- The port side of a toy helicopter's cabin has two window openings. This part fills both, looks like dark glass and hides the works behind it.
- Datum: mast axis x = 0, floor z = 0; sizes in mm.
- Front opening, corners (x, z): (−21.2, 29.8), (−7.3, 30.2), (−8, 44.4), (−13.2, 44.4).
- Rear opening: (−1.7, 29.9), (9.2, 29.9), (8, 44.5), (−2, 44.8). Corner radii run from 0.9 to 3.6.
- The ABS wall round them is 0.9 thick and curved both ways. At its widest, its outside lies 19.3 from the middle plane at z = 30, and 16.8 at z = 45.
- The part goes in from inside, before the cabin is closed. It must stay in when the 27.5 g toy falls 1 m.
- Nothing may stand proud of the wall.
- Dry rooms; 200,000 a year.

The panes need not be clear, so black ABS does the work of glass and bonds to the ABS wall with the same cement.

I join both panes into one moulding, which means one piece to handle and one to glue. A 1 mm flange behind the wall laps each opening by 0.9 mm all round and carries the glue, with 0.05 mm left for it. A blow from outside has to peel the whole flange, and a push from inside only seats it harder. Two straps, 1.5 mm high, cross the pillar between the windows at z = 33 and 41 and keep the panes at their distance.

Each pane is 1 mm thick and follows the cabin's curve. It enters its opening with 0.15 mm of room at the edge and stops 0.3 mm below the outer surface, so the frame's edge takes the scratches.

The part in build123d (millimetres):

```python
"""Glazing port."""

import math
from bisect import bisect
from functools import cache
from build123d import *

WALL = 0.9
PLAY, FIT = 0.05, 0.15  # a glue line; room round a piece in its opening
CABIN = [  # level sections: z, nose, back, half width
    (14, -19.5, -10, 3.2), (15, -22.8, 1, 8.6), (17, -26, 11.5, 13), (20, -29.2, 17.2, 16.3), (25, -31.7, 21.2, 18.7), (30, -31.8, 23.4, 19.3),
    (35, -30.4, 24.5, 19.1), (40, -28.3, 24.4, 18.4), (45, -25.4, 22.8, 16.8), (49, -21.8, 19.7, 14.2), (52, -16.6, 15, 10), (53.6, -11, 9, 4.8)]
FULLNESS = (2.45, 2.2)  # of the sections' front and rear halves; 2 is an ellipse
WINDOWS = [  # corners: x, z, radius
    [(-21.2, 29.8, 1.2), (-7.3, 30.2, 2), (-8, 44.4, 1.6), (-13.2, 44.4, 0.9)],
    [(-1.7, 29.9, 1.6), (9.2, 29.9, 1.6), (8, 44.5, 3.6), (-2, 44.8, 1.4)]]
PANE_T, PANE_SET, PANE_LAP, PANE_STRAPS = 1, 0.3, 0.9, (33, 41)  # a flange laps each window from inside, and two straps cross the pillar
CUT = Mode.SUBTRACT
sin, cos, tan = (lambda a, f=f: f(math.radians(a)) for f in (math.sin, math.cos, math.tan))


def rounded(corners, grow=0):
    """A polygon with a radius at each corner."""
    with BuildSketch() as outline:
        Polygon(*[c[:2] for c in corners], align=None)
        for x, y, radius in corners:
            fillet(outline.vertices().sort_by_distance((x, y, 0))[0], radius)
        if grow:
            offset(amount=grow)
    return outline.sketch.face()


def across(face, y0, y1):
    """An outline in x and z, drawn across the product from y0 to y1."""
    return Solid.extrude(Plane.XZ.offset(-y0) * face, (0, y1 - y0, 0))


@cache
def cabin_line(column, out):
    """Points (z, size) of the cabin's nose, back or side line, moved outward by out."""
    way = -1 if column == 1 else 1
    run = [0]
    for a, b in zip(CABIN, CABIN[1:]):
        run.append(run[-1] + math.hypot(b[0] - a[0], b[3] - a[3]))
    line = Edge.make_spline([Vector(row[0], way * row[column]) for row in CABIN], parameters=run)
    spots = [(line.position_at(k / 240), line.tangent_at(k / 240)) for k in range(241)]
    return [(p.X - out * t.Y, way * (p.Y + out * t.X)) for p, t in spots]


def cabin_section(z, out):
    sizes = []
    for column in (1, 2, 3):
        line = cabin_line(column, out)
        k = min(max(bisect(line, (z,)), 1), len(line) - 1)
        (z0, a), (z1, b) = line[k - 1], line[k]
        sizes.append(a + (b - a) * (z - z0) / (z1 - z0))
    nose, back, half = sizes
    points = []
    for angle in range(90, 450, 15):
        n = FULLNESS[cos(angle) > 0]
        reach = (abs(cos(angle)) ** n + abs(sin(angle)) ** n) ** (-1 / n)
        points.append(Vector((nose + back) / 2 + (back - nose) / 2 * reach * cos(angle), half * reach * sin(angle), z))
    return Wire([Edge.make_spline(points, periodic=True, parameters=list(range(len(points) + 1)))])


@cache
def skin(out=0.0):
    """The cabin as a solid, grown by out."""
    return Solid.make_loft([cabin_section(z, out) for z, _ in cabin_line(3, out)[::12]])


@cache
def layer(inner, outer):
    return skin(outer) - skin(inner)


@cache
def make_glazing_port():
    """Two dark panes, set in from inside on one flange that is cemented to the wall all round."""
    with BuildPart() as glazing:
        with BuildSketch(mode=Mode.PRIVATE) as flange:
            add([rounded(window, PANE_LAP) for window in WINDOWS])
            with Locations(*[((WINDOWS[0][1][0] + WINDOWS[1][0][0]) / 2, z) for z in PANE_STRAPS]):
                Rectangle(8, 1.5)
            add([rounded(window, -0.7) for window in WINDOWS], mode=CUT)
        add(across(flange.sketch.face(), -22, -8) & layer(-WALL - PLAY - PANE_T, -WALL - PLAY))
        add([across(rounded(window, -FIT), -22, -8) & layer(-PANE_SET - PANE_T, -PANE_SET) for window in WINDOWS])
    return glazing.part


result = make_glazing_port()
```
